- Link between shoulder and elbow of a hanging welding robot, 12 a year.
- Datum: the shoulder axis. The elbow axis is parallel to it, 840 mm away. Both drives lie on the same side of the link.
- Shoulder drive output: 128 mm across, twelve M10 threads on a 100 mm circle, an 8 mm dowel on the same circle.
- Elbow drive output: 104 mm across, ten M8 threads on an 80 mm circle, an 8 mm dowel on that circle.
- Both output faces lie in one plane and stand 4 mm proud of their fixed cases.
- The shoulder drive gives up to 2,300 N m, the elbow drive 850 N m.
- A bundle of leads, 36 mm across in its hose, comes from the drives' side near the shoulder and returns to it near the elbow. It must be sheltered from spatter between.
- The drives' screws must be reachable with the arm assembled.
- A ring of hard steel, 5 mm thick, lies under the heads of each drive's screws: 122 mm across at the shoulder, 98 mm at the elbow.
- Lids 3 mm thick, each on six M4 screws, close the openings over the drives' screws against spatter.
- The welding cable, a gas hose and the wire feeder's lead (the dress pack) run along the outside, on the side away from the drives. Two push-in clips for 11 mm holes hold them.

The link must be stiff, light and hollow for the leads. At twelve a year, a sand casting in A356 round one core gives that closed section without welding.

The walls are 11 mm. At the narrowest section, about 146 by 98 mm, the full 2,300 N m gives about 15 MPa.

Each hub has a 3 mm deep pilot for its drive's output and an 18 mm floor under the screws. The steel rings must not be left out: a class 12.9 M10 screw pulls with about 53 kN, and its bare head would press on the A356 at about 500 MPa and sink in. The shoulder's ring spreads this to about 100 MPa. Windows of 124 and 100 mm on the far side let the screws in, and they also carry the core.

Two 40 mm ports on the drives' side pass the leads. They lie near the middle of the width, where bending stress is low. An 11 mm hole opposite each port holds the casting on the mill and later a hose clip.

The outside has draft from one parting plane, and machined faces carry 3 mm of stock.

The part in CadQuery (millimetres):

```python
"""Upper arm."""

import math
import cadquery as cq

LEAD_IN = 0.5
STOCK = 3  # on the machined faces of a casting
CLEARANCE = {8: 9, 10: 11}
RECESS = 3  # every link is piloted this deep on its reducer's output
UPPER_ARM_L = 840
UPPER_ARM_MID, UPPER_ARM_WALL, HUB_FLOOR = 36, 11, 21
UPPER_ARM_ROWS = [  # x, y0, y1, z0, z1
    (-104, -104, 104, 4, 96), (10, -104, 104, 4, 102), (130, -82, 106, 6, 118), (280, -52, 112, 7, 124), (440, -40, 110, 7, 120),
    (600, -48, 98, 6, 104), (730, -70, 87, 5, 84), (830, -82, 82, 4, 70), (922, -82, 82, 4, 66)]
UPPER_ARM_ENDS = (104, 82)
HUBS = (  # x, boss, top, window, out_d, out: (circle, count, thread)
    (0, 156, 112, 124, 128, (100, 12, 10)),
    (UPPER_ARM_L, 130, 78, 100, 104, (80, 10, 8)))
HARNESS_PORTS = ((210, 22), (640, 20))
HARNESS_PORT_D = 40
DOWEL_D, DOWEL_L = 8, 16


def rod(d, z0, z1, x):
    return cq.Workplane("XY", origin=(x, 0, z0)).circle(d / 2).extrude(z1 - z0)


def turned(profile, x):
    """Revolves corners (diameter, z) about z."""
    return (
        cq.Workplane("XZ", origin=(x, 0, 0))
        .polyline([(d / 2, z) for d, z in profile])
        .close()
        .revolve(360, (0, 0, 0), (0, 1, 0))
    )


def section(x, y0, y1, z0, z1, slope, power=4, mid=UPPER_ARM_MID):
    """The outline across X at x: y0 to y1 wide at height mid, z0 to z1 high. power: 2 an ellipse, 6 nearly square. Both halves lean in from mid by slope, the draft."""
    y, half, edges = (y0 + y1) / 2, (y1 - y0) / 2, []
    for high in (z1 - mid, z0 - mid):
        lean = min(slope * abs(high), 0.6 * half)
        fine = []
        for k in range(401):
            t = k * math.pi / 400
            r = abs(math.sin(t)) ** (2 / power) if 0 < k < 400 else 0
            across = math.copysign(abs(math.cos(t)) ** (2 / power), math.cos(t))
            fine.append(cq.Vector(x, y + (half - lean * r) * across, mid + high * r))
        run = [0]
        for a, b in zip(fine, fine[1:]):
            run.append(run[-1] + (b - a).Length)
        points, i = [fine[0]], 0
        for k in range(1, 12):
            s = run[-1] * k / 12
            while run[i + 1] <= s:
                i += 1
            points.append(fine[i] + (fine[i + 1] - fine[i]) * ((s - run[i]) / (run[i + 1] - run[i])))
        points.append(fine[-1])
        ways = [cq.Vector(0, -lean, way * high).normalized() * (run[-1] / 12) for way in (1, -1)]
        edges.append(cq.Edge.makeSpline(points, tangents=ways, parameters=list(range(13)), scale=False))
    return cq.Wire.assembleEdges(edges)


def rounded(row, depth, mid=UPPER_ARM_MID):
    """Rows that close the end row over depth: a barrel about z, which narrows at its tip, for draft."""
    x, y0, y1, z0, z1 = row
    y, out = (y0 + y1) / 2, []
    for f in (0.12, 0.2, 0.3, 0.4, 0.5, 0.6, 0.7, 0.8, 0.87, 0.93, 0.97, 0.99, 1):
        fz = 1 - (1 - f) ** 4 * 1.3
        out.append((x + depth * (1 - math.sqrt(1 - f * f)), y + (y0 - y) * f, y + (y1 - y) * f,
                    mid + (z0 - mid) * fz, mid + (z1 - mid) * fz))
    return out


def even(rows):
    """Rows at even steps, on curves that pass through the given ones and never overshoot them: a loft through uneven sections bulges."""
    steps = [math.hypot(b[0] - a[0], max(abs(v - u) for u, v in zip(a[1:], b[1:]))) for a, b in zip(rows, rows[1:])]
    rates = [[(v - u) / h for u, v in zip(a, b)] for a, b, h in zip(rows, rows[1:], steps)]
    slopes = [rates[0], *([2 * p * q / (p + q) if p * q > 0 else 0 for p, q in zip(a, b)] for a, b in zip(rates, rates[1:])), rates[-1]]
    out, count = [], min(max(round(sum(steps) / 15), 20), 40)
    for i in range(count):
        s, k = i * sum(steps) / (count - 1), 0
        while k < len(steps) - 1 and s > steps[k]:
            s, k = s - steps[k], k + 1
        t, h = s / steps[k], steps[k]
        out.append([(1 + 2 * t) * (1 - t) ** 2 * a + t * (1 - t) ** 2 * h * p + t * t * (3 - 2 * t) * b + t * t * (t - 1) * h * q
                    for a, b, p, q in zip(rows[k], rows[k + 1], slopes[k], slopes[k + 1])])
    return out


def laid(rows, wall, start, end):
    inner = []
    for k, r in enumerate(rows):
        a, b = rows[max(k - 1, 0)], rows[min(k + 1, len(rows) - 1)]
        inset = [wall * math.hypot(1, (b[i] - a[i]) / (b[0] - a[0])) for i in range(1, 5)]
        inner.append((r[0], r[1] + inset[0], r[2] - inset[1], r[3] + inset[2], r[4] - inset[3]))
    first = (inner[0][0] + wall, *inner[0][1:])
    last = (inner[-1][0] - wall, *inner[-1][1:])
    return even(rounded(first, start - wall) + inner[1:-1] + rounded(last, wall - end)[::-1])


def body(rows, ends, wall=0.0, draft=1.5):
    """A smooth solid along X through rows (x, y0, y1, z0, z1), with both ends closed over the depths in ends. With wall: the room inside."""
    rows = laid(rows, wall, *ends)
    sections = []
    for k, row in enumerate(rows):
        a, b = rows[max(k - 1, 0)], rows[min(k + 1, len(rows) - 1)]
        steep = min(math.hypot(1, max(abs(b[1] - a[1]), abs(b[2] - a[2])) / (b[0] - a[0])), 4)
        sections.append(section(*row, math.tan(math.radians(draft)) * steep))
    return cq.Workplane(obj=cq.Solid.makeLoft(sections))


def upper_arm_casting():
    casting = body(UPPER_ARM_ROWS, UPPER_ARM_ENDS)
    for x, boss, top, *_ in HUBS:
        casting = casting.union(turned(
            [(0, -STOCK), (boss, -STOCK), (boss + 6, UPPER_ARM_MID), (boss, top + STOCK), (0, top + STOCK)], x))
    return casting


def upper_arm_room():
    room = body(UPPER_ARM_ROWS, UPPER_ARM_ENDS, UPPER_ARM_WALL)
    for x, boss, top, window, *_ in HUBS:
        cored = window - 2 * STOCK
        room = (
            room
            .cut(rod(boss - 8, 0, HUB_FLOOR + STOCK, x))
            .cut(rod(boss - 2, top - 18, top + 20, x))
            .union(turned([(0, UPPER_ARM_MID + 4), (cored, UPPER_ARM_MID + 4), (cored, top + STOCK),
                           (cored - 8, top + 50), (0, top + 50)], x))
        )
    return room


arm = upper_arm_casting().cut(upper_arm_room())

for x, boss, top, window, out_d, (pcd, count, screw) in HUBS:
    arm = arm.cut(rod(boss + 10, -2 * STOCK, 0, x)).cut(rod(boss + 4, top, top + 20, x))

    # The pilot for the reducer, and the window down to the face under the screws' heads
    arm = arm.cut(turned([(0, 0), (out_d + 2 * LEAD_IN, 0), (out_d, LEAD_IN), (out_d, RECESS), (0, RECESS)], x))
    arm = arm.cut(rod(window, HUB_FLOOR, top, x))

    # The reducer's screws and dowel
    arm = arm.cut(
        cq.Workplane("XY", origin=(x, 0, RECESS))
        .polarArray(pcd / 2, 180 / count, 360, count)
        .circle(CLEARANCE[screw] / 2)
        .extrude(HUB_FLOOR - RECESS)
    )
    arm = arm.cut(rod(DOWEL_D, RECESS, RECESS + DOWEL_L / 2 + 1, x + pcd / 2))

    # The lid's M4 threads: tap drill, then thread
    for d, depth in ((3.3, 9 + 3 * 0.7), (4, 9)):
        arm = arm.cut(
            cq.Workplane("XY", origin=(x, 0, top))
            .polarArray(((boss + window) / 2 - 1) / 2, 30, 360, 6)
            .circle(d / 2)
            .extrude(-depth)
        )

# The tooling holes hold the casting on the mill, then the dress pack's clips
for d, depth in ((HARNESS_PORT_D, 26), (11, 126)):
    arm = arm.cut(cq.Workplane("XY").pushPoints(HARNESS_PORTS).circle(d / 2).extrude(depth))

result = arm
```
